This is the equipment shelf of a research robot, hung under two rails. x runs forward from the rear axle, y to the left from the centre line.

- Rails: 35 mm wide, centred on y ±162.5, with slots for M6 nuts below.
- Neighbouring plates end at x -2 and begin at x 462.
- On top: a screen stand, four M4 at x 9 and 269, y ±108; a circuit board on M3 standoffs at x 132, 187 and 242, y 17 and 107.
- Screwed from below: a radio, M4 at (75, 25) and (75, 105); a keyboard, M4 at (391, ±100).
- Hung below: instruments of 5 kg, M4 on a 75 mm square centred on (325, -60). Bumps triple their weight.
- Cables in 19 mm grommets at (105, -10), (105, -70), (435, 60) and (150, 128).
- One a year.

A single shelf with some thirty holes suits laser cutting, which needs no tooling. I choose 5052-H32 sheet, 1.9 mm thick, flat, 460 x 344 mm. That leaves 2 mm to the plates at either end.

The hung instruments set the thickness. Their 150 N bends the sheet between the rails with about 8,800 N mm. Even if only a strip 150 mm wide carries it, the stress is 8,800 / 90 = 98 MPa, about half of yield.

Stand and instruments screw into pressed-in M4 nuts (5.4 mm holes), so that nobody has to hold a loose nut on the far side. The board's standoffs are pressed in too, in 4.2 mm holes. Cables get 25 mm holes for their grommets. Six 6.6 mm holes, at x 40, 230 and 420, take the rails' screws.

The part in OpenSCAD (millimetres):

```openscad
// Deck.

$fn = 96;

SHEET = 1.9;
PASS_4 = 4.5;  // clearance holes
PASS_6 = 6.6;
CLINCH_HOLE = 5.4;
STANDOFF_HOLE = 4.2;
GROMMET_HOLE = 25;
PROFILE = 35;
HALF = 180;
MID = PROFILE / 2;
Y_RAIL = HALF - MID;
SIDES = [-1, 1];  // right, left
PLATE_HALF = 172;  // of the plates under the top rails
DECK = [0, 460];
DECK_SCREWS = [40, 230, 420];
DECK_GROMMETS = [[105, -10], [105, -70], [435, 60], [150, 128]];
PAYLOAD_AT = [325, -60];  // instruments hang on spacers under the deck
PAYLOAD_PATTERN = 75;
PAYLOAD_SCREWS = [for (a = SIDES, b = SIDES) PAYLOAD_AT + [a, b] * PAYLOAD_PATTERN / 2];  // VESA 75
STAND = [22, 256];
STAND_SCREWS = [for (x = [STAND[0] - 13, STAND[1] + 13], s = SIDES) [x, s * 108]];
KEYBOARD_X = 391;
KEYBOARD_SCREWS = 100;
BOARD_AT = [187, 62];
BOARD_SCREWS = [for (x = [-55, 0, 55], y = [-45, 45]) [x, y]];
RADIO_MODEM_AT = [75, 65];
RADIO_MODEM_SCREWS = [[0, -40], [0, 40]];

function moved(points, by) = [for (p = points) p + by];

module panel(xs, ys, radius = 2) {
    offset(r = radius)
        offset(delta = -radius)
            translate([xs[0], ys[0]])
                square([xs[1] - xs[0], ys[1] - ys[0]]);
}

module holes(points, d) {
    for (p = points)
        translate(p)
            circle(d = d);
}

linear_extrude(height = SHEET)
    difference() {
        panel(DECK, [-PLATE_HALF, PLATE_HALF], 3);
        holes([for (x = DECK_SCREWS, s = SIDES) [x, s * Y_RAIL]], PASS_6);
        holes(moved(RADIO_MODEM_SCREWS, RADIO_MODEM_AT), PASS_4);
        holes([for (s = SIDES) [KEYBOARD_X, s * KEYBOARD_SCREWS]], PASS_4);
        holes(concat(STAND_SCREWS, PAYLOAD_SCREWS), CLINCH_HOLE);
        holes(moved(BOARD_SCREWS, BOARD_AT), STANDOFF_HOLE);
        holes(DECK_GROMMETS, GROMMET_HOLE);
    }
```
